The nose of an underwater vehicle floods, and needs at least 9 N of lift high under its upper cover, still there at 100 m. Take the nose tip on the hull axis as datum, x aft and z up. The cover is a quarter of an ellipsoid, 208 mm long from the tip to its widest section and 130 mm in outside radius there, 4 mm thick; the next compartment's filling starts at x = 209. An upright sonar, 46 mm across, stands at x = 141 and passes out through the top, and its holder reaches up to z = 40. Cover and filling lift straight up together over the sonar. Two are needed a year.

Lift at 10 bar calls for a rigid closed-cell foam. I take 290 kg/m³, a grade rated for 240 m, which gives 0.71 kg of lift per litre. It is milled from a block, as two a year don't pay for a foaming mould, and sealed with epoxy paint because milling opens the surface cells.

The crown follows the cover's inside with 0.15 mm left for adhesive. The flat base lies at z = 42, 2 mm above the sonar's holder. That makes a block from x = 20 to 208 with about 1.6 litres, or 11 N.

Where crown and base would meet in a feather edge, the side is cut upright 6 mm high, since thin foam crumbles in handling. A 50 mm hole runs straight through for the sonar. Its 2 mm of room all round lets the cover come off without scraping the sonar's head.

CAD program (CadQuery, mm):

```python
"""Nose foam."""

import math
import cadquery as cq

R = 130
NOSE_X = 208  # the elliptic nose ends here
TAIL_X = 863  # the elliptic tail begins here
TAIL_L = 457
SKIN = 4
BOND = 0.15  # elastic adhesive
FOAM_Z = 42
FOAM_EDGE = 6
SONAR_X = 141
SONAR_HOLE = 50


def polar(radius, angle):
    return radius * math.cos(math.radians(angle)), radius * math.sin(math.radians(angle))


def meridian(end, turn, inset=0.0):
    """(x, radius) on the nose (end -1) or tail (+1), inset from the skin; turn runs from 0 at the shoulder to 90 at the tip."""
    shoulder, length = (NOSE_X, NOSE_X) if end < 0 else (TAIL_X, TAIL_L)
    cos, sin = polar(1, turn)
    normal = math.hypot(R * sin, length * cos)
    return shoulder + end * sin * (length - inset * R / normal), cos * (R - inset * length / normal)


def hull_end(end, inset=0.0):
    """The solid nose or tail, inset from the skin, with its seam on top."""
    points = [meridian(end, 5 * k, inset) for k in range(19)]
    return (
        cq.Workplane("XZ")
        .spline(points, tangents=[(end, 0), (0, -1)])
        .lineTo(points[0][0], 0)
        .close()
        .revolve(360, (0, 0, 0), (1, 0, 0))
    )


FOAM_INSET = SKIN + BOND


def foam_plan(end):
    """The outline of a nose or tail block: arcs along the line where its crown stands FOAM_EDGE over its base."""
    height = FOAM_Z + FOAM_EDGE
    last = next(t / 10 for t in range(900) if meridian(end, t / 10, FOAM_INSET)[1] < height + 3)

    def point(turn, side):
        x, r = meridian(end, turn, FOAM_INSET)
        return x, side * math.sqrt(r**2 - height**2)

    turns = [last * share for share in (0, 0.35, 0.65, 0.87, 1)]
    tip = next(t / 10 for t in range(900) if meridian(end, t / 10, FOAM_INSET)[1] < height)
    plan = cq.Workplane("XY", origin=(0, 0, FOAM_Z)).moveTo(*point(0, -1))
    for a, b in zip(turns, turns[1:]):
        plan = plan.threePointArc(point((a + b) / 2, -1), point(b, -1))
    plan = plan.threePointArc((meridian(end, tip, FOAM_INSET)[0], 0), point(last, 1))
    back = turns[::-1]
    for a, b in zip(back, back[1:]):
        plan = plan.threePointArc(point((a + b) / 2, 1), point(b, 1))
    return plan.close()


end = -1
wells = [(SONAR_X, SONAR_HOLE)]

hull = hull_end(end, FOAM_INSET).rotate((0, 0, 0), (1, 0, 0), 180)
foam = foam_plan(end).extrude(R).intersect(hull)
for x, d in wells:
    foam = foam.moveTo(x, 0).circle(d / 2).cutThruAll()

result = foam
```
